Two keystone couplers bring console ports to the front of a rack unit. Design the piece that holds them with their faces flush in the panel.

Heights are from the top of the floor, depths from the panel's front face, widths from the middle. The coupler faces are 14.5 mm wide and 16 mm high, at ±9.5 mm, with the lower edge 12 mm up. They pass through close holes in the 1.5 mm panel. Each coupler snaps into a standard 14.9 x 19.4 mm keystone hole that starts 0.1 mm below its face's lower edge. Its catches are 8.1 mm deep and its shoulders 10 mm.

Two M4 studs, 8.5 mm tall, stand at ±25 mm, 23.3 mm deep. A flange 40.6 mm up covers the first 8 mm of depth, so the piece comes down behind it with the couplers already in.

A plug pushes with 30 N, 19.4 mm up. Indoors; 2,000 needed yearly.

The catches and shoulders leave 1.9 mm for the sheet. I choose 1.5 mm DC01, about 1.66 mm once powder coated, and put its front face 8.3 mm deep, midway between them.

It is a simple angle, laser cut, with one bend: an upright 64 mm wide and 36 mm high on a 22 mm foot. The keystone holes have square corners and leave a 4.1 mm web between them.

The noses must enter the panel from behind, so the foot has slots 4.5 mm wide with 6 mm of travel. With the noses under the flange, the bracket drops over the studs 6 mm back, clear of the panel, then slides forward. When the faces are flush, the studs sit at the rear ends of the slots.

If only half the foot takes the push, the stress beside its slot is 30 x 19.4 / (27.5 x 1.5² / 6) = 56 MPa, well below yield.

The part in CadQuery (millimetres):

```python
"""Keystone bracket. Its origin is on top of the floor, 8.3 mm behind the panel's front face."""

import cadquery as cq

T, BEND_R = 1.5, 1.3
CORNER_R = 1.5
COUPLER_X, COUPLER_Z = 9.5, 13.5  # middle of a coupler's face, and its lower edge from the floor's underside
SLOT_W, SLOT_Y, SLOT_TRAVEL, FOOT = 4.5, 12, 6, 22  # the slotted foot
KEYSTONE_HOLE = (14.9, 19.4)
KEYSTONE_PLAY = 0.1
BRACKET_W, BRACKET_H, BRACKET_STUD_X = 64, 36, 25


def pair(x, y):
    return [(-x, y), (x, y)]


def make_tab(length, height, foot):
    """An upright bent up from its foot; its face at y = 0 looks toward -y."""
    bend = BEND_R + T
    return (
        cq.Workplane("YZ")
        .moveTo(foot, 0)
        .lineTo(bend, 0)
        .tangentArcPoint((0, bend), relative=False)
        .lineTo(0, height)
        .lineTo(T, height)
        .lineTo(T, bend)
        .tangentArcPoint((bend, T), relative=False)
        .lineTo(foot, T)
        .close()
        .extrude(length / 2, both=True)
        .edges("|Y")
        .edges(">Z")
        .fillet(CORNER_R)
    )


bracket = make_tab(BRACKET_W, BRACKET_H, FOOT).edges("|Z").edges(">Y").fillet(CORNER_R)

slots = (
    cq.Workplane("XY")
    .pushPoints(pair(BRACKET_STUD_X, SLOT_Y))
    .slot2D(SLOT_TRAVEL + SLOT_W, SLOT_W, 90)
    .extrude(T)
)

keystone_holes = (
    cq.Workplane("XZ")
    .pushPoints(pair(COUPLER_X, COUPLER_Z - T - KEYSTONE_PLAY + KEYSTONE_HOLE[1] / 2))
    .rect(*KEYSTONE_HOLE)
    .extrude(-T)
)

result = bracket.cut(slots).cut(keystone_holes)
```
